Where two body covers of a robot meet, each is held near the seam by one M2.5 screw, and this part gives those two screws something to bite into. It hangs under the edge of a horizontal aluminium plate, which has two M3 threads 23 mm apart, 13 mm in from the edge. The covers' pads, 4 mm thick, rest on a vertical plane 10 mm outside the edge; their screws are 8 mm long and sit 23 mm apart, 13.5 mm below the plate's underside. Someone tugging at the covers pulls each screw with up to 50 N. With three places in each robot, 75 are needed a year, for dry rooms.

A horizontal fixing and a vertical screw face call for an angle, laser-cut and bent once from S235 sheet, then zinc plated.

The thread sets the thickness. In 3 mm an M2.5 screw has more than six turns, and after the 4 mm pad the 8 mm screw still goes right through. Bending is mild: two screws at 50 N, 12 mm below the top leg's middle, give 1,200 N mm. At the top leg's holes the section is (40 - 6.8) x 3²/6 = 50 mm³, so that is 24 MPa.

The 40 mm width leaves 8.5 mm beside each screw's centre. The top leg reaches 10 mm behind its 3.4 mm holes, which leave a little room to line the covers up. The vertical leg ends 20 mm below the plate, 6.5 mm past the threads.

CAD program (OpenSCAD, mm):

```openscad
// Seam clip. Takes the two small screws beside a middle seam.
//
// x points outward: the plate's edge is at x = 190, the plane of the covers' pads at x = 200. The plate's underside is z = 0.

$fn = 96;
eps = 0.01;

clear_3 = 3.4;  // ISO 273 medium
thread_d = 2.5;

deck_z = 310;
clip_screw_x = 11.5;
clip_screw_z = 296.5;
clip_y = 200;
clip_hole_y = 177;
clip_w = 40;
seam_clip_t = 3;
bend_r = seam_clip_t;  // inside of the bend
clip_start = clip_hole_y - 10;
clip_bottom = -20;

// Points of a quarter or other arc about c, from angle a0 to a1.
function arc(c, r, a0, a1, n = $fn / 4) =
    [for (i = [0 : n]) let (a = a0 + (a1 - a0) * i / n) c + r * [cos(a), sin(a)]];

// A cylinder from z0 to z1.
module rod(d, z0, z1) {
    translate([0, 0, z0])
        cylinder(d = d, h = z1 - z0);
}

// A strip along y, bent down at its outer end.
module folded(width, t, r) {
    centre = [clip_y - t - r, -t - r];
    rotate([90, 0, 0])
        linear_extrude(width, center = true)
            polygon(concat(
                [[clip_start, 0]],
                arc(centre, r + t, 90, 0),
                [[clip_y, clip_bottom], [clip_y - t, clip_bottom]],
                arc(centre, r, 0, 90),
                [[clip_start, -t]]
            ));
}

difference() {
    folded(clip_w, seam_clip_t, bend_r);

    for (s = [1, -1]) {
        translate([clip_hole_y, s * clip_screw_x, 0])
            rod(clear_3, -seam_clip_t - eps, eps);
        translate([clip_y, s * clip_screw_x, clip_screw_z - deck_z])
            rotate([0, 90, 0])
                rod(thread_d, -seam_clip_t - eps, eps);
    }
}
```
